The door of a small vacuum chamber needs a seal on its inner face, which is 154 x 51 mm with 2 mm corners. Along each long edge a metal stop, 120 x 2 mm, stands 2.5 mm high and sets the final gap to the chamber. Two round-ended bosses, 8 x 22 mm and 6 high, stand upright at 41 mm to either side of the middle, centred 3 mm above it. Opposite the door a bead surrounds the mouth, 140.4 x 40.4 mm outside, 1.2 wide and 0.5 high. The actuator presses with only about 6 N before pumping starts; after that the vacuum pulls with some 360 N. It meets damp room air and opens for every plate.

Six newtons must close the leak well enough for the vacuum to build, and solid rubber would barely yield to that. Soft closed-cell EPDM foam does, and its closed cells don't let air through sideways.

I choose 3 mm. Once the door is on its stops, 2.5 mm remain beside the bead and 2 mm on it, so the foam is squeezed by 17% and 33%. The higher squeeze forms one narrow line round the mouth. The sheet covers the whole face, with cut-outs 0.3 mm larger all round for stops and bosses, so that no foam gets caught under the metal. An adhesive back holds it and lets it be replaced. It is a flat outline cut from sheet, with nothing to mould. Whether the first 6 N seal reliably needs a leak test.

CAD program (CadQuery, mm):

```python
"""Flap gasket. Soft closed-cell EPDM. The actuator lays it flat on the bead; the vacuum draws the flap on to its stops, which leaves 33% of squeeze on the bead and 17% beside it.

The flap is the door. Drawn lying: z = 0 is the door's inner face, the origin its middle, and y points up the door.
"""

import cadquery as cq

ARM_Y = 41
BLOCK_SCREW_Z = (-4, 10)  # centres of each boss's round ends, from the door's middle
FLAP_W = 154
FLAP_H = 51
FLAP_R = 2
FLAP_GASKET_T = 3
FLAP_STOP_L, FLAP_STOP_W, FLAP_BOSS_W, FOAM_PLAY = 120, 2, 8, 0.3


def flap_plan():
    return cq.Sketch().rect(FLAP_W, FLAP_H).vertices().fillet(FLAP_R).reset()


def flap_lands(play=0):
    """The door's stop along each long edge and its two bosses, enlarged by play; here they are cut out of the foam."""
    stops = (
        cq.Workplane("XY")
        .pushPoints([(0, s * FLAP_H / 2) for s in (-1, 1)])
        .rect(FLAP_STOP_L + 2 * play, 2 * (FLAP_STOP_W + play))
        .extrude(FLAP_GASKET_T)
    )
    boss_w = FLAP_BOSS_W + 2 * play
    bosses = (
        cq.Workplane("XY")
        .pushPoints([(s * ARM_Y, sum(BLOCK_SCREW_Z) / 2) for s in (-1, 1)])
        .slot2D(BLOCK_SCREW_Z[1] - BLOCK_SCREW_Z[0] + boss_w, boss_w, 90)
        .extrude(FLAP_GASKET_T)
    )
    return stops.union(bosses)


result = (
    cq.Workplane("XY")
    .placeSketch(flap_plan())
    .extrude(FLAP_GASKET_T)
    .cut(flap_lands(FOAM_PLAY))
)
```
